Inside a cooling unit, coolant has to get from a collector tube to the outlet port on the rear wall. Design the line between them.

Distances are from the rear wall's outer face. The port's socket is 19.5 in diameter and runs from its mouth at 42 to its floor at 34, where a 16 passage goes on. The collector is a square stainless tube with a 1.6 wall, whose flat near face lies at 559.2; its hole will be cut to suit your line. Both ends lie on one axis, 126 above the case's underside. A valve below reaches up to 115.

The line carries 15 l/min of water and glycol at 3.5 bar, and should stay under 1.5 m/s. Its end joints are never opened. 300 a year.

Both ends share an axis, so a straight length of tube does the job, sawn to size with no bending. I take stainless 304, which welds to the collector and resists the coolant, and passivate it.

The 19.05 mm outside diameter enters the port's socket with 0.45 mm of play. A 1.5 mm wall leaves a bore of 16.05 mm, practically level with the port's passage. The speed is 250,000 / 202 = 1.24 m/s. For pressure alone the wall is generous, at 0.35 × 16.05 / (2 × 1.5) = 1.9 MPa; it is there for welding.

Cut to 528 mm, the pipe stands on the socket's floor and reaches 2.8 mm into the collector, through its wall, so the weld has an edge to run round. It passes 1.5 mm above the valve.

The part in FreeCAD (millimetres):

```python
"""Supply pipe, drawn along z: z = 0 is the end on the socket's floor, 34 from the rear wall's outer face, and +z leads to the collector."""

import FreeCAD as App
import Part
from FreeCAD import Vector

LINER_T = 1.52
MANIFOLD = 31.75
MAIN_BOSS = dict(across=38.1, length=42, spigot=33, lip=LINER_T + 0.15, thread=27, pitch=2, stud=16, tap=19, bore=16, socket=19.5)
SOCKET_DEPTH = 8  # of a tube in its boss
PIPE_D = 19.05
PIPE_WALL = 1.5
PIPE_GRIP = 15
EXCHANGER_Y = (320, 490)
TANK_D = 76.2
COLLECTOR_AHEAD = 32
TANK_Y = EXCHANGER_Y[1] + PIPE_GRIP + TANK_D / 2
COLLECTOR_Y = TANK_Y + COLLECTOR_AHEAD

SUPPLY_PIPE_Y = MAIN_BOSS["length"] - SOCKET_DEPTH
SUPPLY_PIPE_L = round(COLLECTOR_Y - MANIFOLD / 2 + 3 - SUPPLY_PIPE_Y)
bore = PIPE_D - 2 * PIPE_WALL

result = Part.makeCylinder(PIPE_D / 2, SUPPLY_PIPE_L).cut(Part.makeCylinder(bore / 2, SUPPLY_PIPE_L))
Part.show(result)
```
